- Guides the upright tube that carries a cutting torch, and lets a handwheel raise it 50 mm.
- Datum: the tube's axis, at the height of the mounting bolt.
- Tube: 21.92 mm. A rack on it, 8 mm wide, stands out to 16 mm from the axis.
- Pinion: module 1, 12 teeth, 16 mm wide, on an 8 mm shaft in an M16 × 1 bush. Its axis is horizontal, 21.4 mm out on the rack's side and 2 mm up.
- Mounting: one M8 bolt, parallel to the pinion, 29 mm from the tube on the other side. The mating face is 28 mm across and 8 mm off the tube's centre plane.
- Stops on the tube meet this part 27 mm above and 18 mm below the datum.
- Drag: an 8.3 mm pad, a 94 N spring and an M10 plug press on the tube. An M5 wing screw must also lock it.
- Load: 29 N, 99 mm from the bolt.
- Sparks from below; 3,000 a year.

Bearings, guide, mounting and lock meet here on crossing axes. Die casting in A380 forms them in one piece, with two slides coring the tube's bore; the fits, threads and slits are then machined.

The barrel is 45 mm tall, set by the two stops, and 31 mm across, which leaves 4.5 mm round the 22 mm bore. An 8.1 mm broached slot takes the rack, so the rack also keeps the tube from turning.

The top 11 mm is the lock. One saw cut frees it from the pinion's housing and another splits it, so the wing screw pinches the rack's sides without squeezing the pinion. The slot cuts deep into this band, so a 6.5 mm rib on each ear carries the screw's pull past it.

The drag pad, spring and plug sit in a boss across the tube. The load puts 29 × 0.099 = 2.9 N m on the bolted joint, which should hold about 18 N m by friction. That is to be tested.

The part in CadQuery (millimetres):

```python
"""Lift holder."""

import math
import cadquery as cq

MODULE = 1
STOCK = 0.5
BAR_X = -45
PINION_TEETH = 12
PINION_SHIFT = 0.4
PINION_W = 16
PINION_R = PINION_TEETH * MODULE / 2
HOUSING_D = 23
HOUSING_TOP = 28
SLIT = 2
SLIDE_PLAY = 0.08
PIVOT_REACH = 45
PIVOT_D = 28
PIVOT_T = 16
TUBE_X = 29
TUBE_D = 22
HOLDER_D, HOLDER_BOTTOM, HOLDER_TOP, HOLDER_BAND, HOLDER_EAR, HOLDER_SEAT = 31, -18, 27, 11, 22, 15
EAR_RIB_T, EAR_RIB_HALF, EAR_RIB_ROOT = 6.5, 14.5, 3
DRAG_Z = 3
DRAG_PAD_L = 4
DRAG_SPRING_L = 11
DRAG_PLUG_L = 8
RACK_BACK = 10
RACK_T = 6
RACK_W = 8
LIFT_PINION_X, LIFT_PINION_Z = RACK_BACK + RACK_T - MODULE + PINION_R + PINION_SHIFT, 2
X = cq.Vector(1, 0, 0)
Y = cq.Vector(0, 1, 0)
Z = cq.Vector(0, 0, 1)
COARSE = {3: 0.5, 4: 0.7, 5: 0.8, 6: 1, 8: 1.25, 10: 1.5, 12: 1.75}


def tan(degrees):
    return math.tan(math.radians(degrees))


def outline(corners):
    """A sketch through corners; a third number rounds that corner."""
    points = [c[:2] for c in corners]
    sketch = cq.Sketch().polygon(points + points[:1])
    for corner in corners:
        if len(corner) > 2:
            nearest = cq.selectors.NearestToPointSelector((corner[0], corner[1], 0))
            sketch = sketch.reset().vertices(nearest).fillet(corner[2])
    return sketch.reset()


def spun(profile, at, along):
    """A profile (radius, height) turned about an axis along y or z."""
    plane = cq.Plane(origin=at, xDir=X, normal=X.cross(along))
    return cq.Workplane(plane).placeSketch(outline(profile)).revolve(360, (0, 0, 0), (0, 1, 0))


def boss(at, along, d, height, draft=2, edge=0):
    """A round boss or cored hole, d across at its root."""
    tip = (d / 2 - height * tan(draft), height)
    return spun([(0, 0), (d / 2, 0), (*tip, edge) if edge else tip, (0, height)], at, along)


def block(x0, x1, y0, y1, z0, z1):
    return cq.Workplane("XY", origin=(x0, y0, z0)).box(x1 - x0, y1 - y0, z1 - z0, centered=False)


def hole(at, along, d, depth, flat=False, tap=None, tap_depth=0):
    """The cutter for one hole, with a flat floor or a drill's tip."""
    r = d / 2
    mouth = [(tap / 2, 0), (tap / 2, tap_depth), (r, tap_depth)] if tap else [(r, 0)]
    tip = 0 if flat else r / tan(59)
    return spun([(0, 0), *mouth, (r, depth), (0, depth + tip)], at, along)


def tapped(at, along, size, thread, depth, pitch=None, flat=False):
    pitch = pitch or COARSE[size]
    return hole(at, along, round(size - pitch, 2), depth, flat, tap=size, tap_depth=thread)


def both_ways(corners, half, draft=1.5, edge=1):
    """A side view (x, z), drafted to both sides of the parting at y = 0."""
    return (
        cq.Workplane("XZ")
        .placeSketch(outline(corners))
        .extrude(half, taper=draft)
        .faces("<Y")
        .edges()
        .fillet(edge)
        .mirror("XZ", union=True)
    )


def cross_boss(x, z, d, front, back, draft=1.5, edge=1):
    """A boss along y, d across at the parting."""
    return spun(
        [(0, -front), (d / 2 - front * tan(draft), -front, edge), (d / 2, 0), (d / 2 - back * tan(draft), back, edge), (0, back)],
        (x, 0, z),
        Y,
    )


HOLDER_PIVOT = BAR_X + PIVOT_REACH - TUBE_X
TUBE_R = (TUBE_D - SLIDE_PLAY) / 2
BAND_FOOT, HOLDER_LOCK = HOLDER_TOP - HOLDER_BAND, HOLDER_TOP - HOLDER_BAND / 2
DRAG_END = TUBE_R + DRAG_PAD_L + DRAG_SPRING_L + DRAG_PLUG_L
HOLDER_HOLES = [
    hole((0, 0, HOLDER_BOTTOM), Z, TUBE_D, HOLDER_TOP - HOLDER_BOTTOM + 1, flat=True),
    tapped((LIFT_PINION_X, -HOUSING_TOP, LIFT_PINION_Z), Y, 16, 11, HOUSING_TOP + PINION_W / 2 + 0.2, pitch=1, flat=True),
    hole((LIFT_PINION_X, PINION_W / 2, LIFT_PINION_Z), Y, 8, 7),
    hole((HOLDER_PIVOT, PIVOT_T / 2 + STOCK, 0), -Y, PIVOT_D + 2, STOCK, flat=True),
    hole((HOLDER_PIVOT, PIVOT_T / 2, 0), -Y, 8.2, PIVOT_T + 1),
    hole((HOLDER_EAR, HOLDER_SEAT, HOLDER_LOCK), -Y, 5.5, HOLDER_SEAT, flat=True),
    tapped((HOLDER_EAR, 0, HOLDER_LOCK), -Y, 5, EAR_RIB_HALF + 2, EAR_RIB_HALF + 3),
    tapped((0, DRAG_END, DRAG_Z), -Y, 10, DRAG_PLUG_L + 3, DRAG_END - TUBE_R + 2),
]
HOLDER_KEYWAY = dict(w=RACK_W + 0.1, to=RACK_BACK + RACK_T + 0.3)


def cast_lift_holder():
    holder = boss((0, 0, HOLDER_BOTTOM), Z, HOLDER_D, HOLDER_TOP - HOLDER_BOTTOM, 0)
    holder = holder.union(both_ways([(9, HOLDER_BOTTOM + 0.1, 2), (18.8, HOLDER_BOTTOM + 0.1, 2), (18.8, HOLDER_TOP - 0.1, 2), (9, HOLDER_TOP - 0.1, 2)], 6.5, 1))  # over the rack
    holder = holder.union(cross_boss(LIFT_PINION_X, LIFT_PINION_Z, HOUSING_D + 1, HOUSING_TOP, 12))
    holder = holder.union(boss((LIFT_PINION_X, 11, LIFT_PINION_Z), Y, 15, 10.5, 2, 2))
    holder = holder.union(both_ways([(HOLDER_PIVOT, -11, 2), (-10, -11, 2), (-10, 11, 2), (HOLDER_PIVOT, 11, 2)], 3.5, 3))
    holder = holder.union(cross_boss(HOLDER_PIVOT, 0, PIVOT_D, PIVOT_T / 2, PIVOT_T / 2 + STOCK, 2))
    ear_end, ear_top = HOLDER_EAR + 6.5, HOLDER_TOP - 0.05
    holder = holder.union(both_ways([(10, BAND_FOOT - 0.3, 2), (ear_end, BAND_FOOT - 0.3, 5), (ear_end, ear_top, 5), (10, ear_top, 2)], 6.2))  # the clamp's ear
    low, high = HOLDER_LOCK - EAR_RIB_T / 2, HOLDER_LOCK + EAR_RIB_T / 2
    holder = holder.union(both_ways([(EAR_RIB_ROOT, low, 1.5), (HOLDER_EAR, low, 1.5), (HOLDER_EAR, high, 1.5), (EAR_RIB_ROOT, high, 1.5)], EAR_RIB_HALF))  # ribs carry the screw's pull past the rack's slot
    holder = holder.union(cross_boss(HOLDER_EAR, HOLDER_LOCK, 10.6, EAR_RIB_HALF, HOLDER_SEAT, 1.5, 0.3))
    holder = holder.union(boss((0, 10, DRAG_Z), Y, 17, DRAG_END - 10, 1.5, 1))  # for the drag spring

    # A flat for the gate, and a ring-shaped hollow in the face that is clamped
    root, flat = HOLDER_PIVOT - (PIVOT_D / 2 - 2.2), HOLDER_PIVOT - (PIVOT_D / 2 + 0.2)
    holder = holder.union(both_ways([(flat, -6.4, 0.6), (root, -6.4, 0.6), (root, 6.4, 0.6), (flat, 6.4, 0.6)], 3.5, 1.5, 0.4))
    holder = holder.cut(spun([(6.6, 0), (11.2, 0), (10.6, 11, 1), (7.2, 11, 1)], (HOLDER_PIVOT, PIVOT_T / 2 + STOCK, 0), -Y))

    return holder.cut(boss((LIFT_PINION_X, 7, LIFT_PINION_Z), Y, 7.2, 9, 3))


holder = cast_lift_holder()
for cutter in HOLDER_HOLES:
    holder = holder.cut(cutter)
holder = holder.cut(block(0, HOLDER_KEYWAY["to"], -HOLDER_KEYWAY["w"] / 2, HOLDER_KEYWAY["w"] / 2, HOLDER_BOTTOM, HOLDER_TOP))
holder = holder.cut(block(SLIT, HOLDER_EAR + 7, -HOLDER_D, HOLDER_D, BAND_FOOT - SLIT, BAND_FOOT))  # frees the clamp band from the pinion's housing
holder = holder.cut(block(0, HOLDER_EAR + 7, -SLIT / 2, SLIT / 2, BAND_FOOT, HOLDER_TOP))

result = holder
```
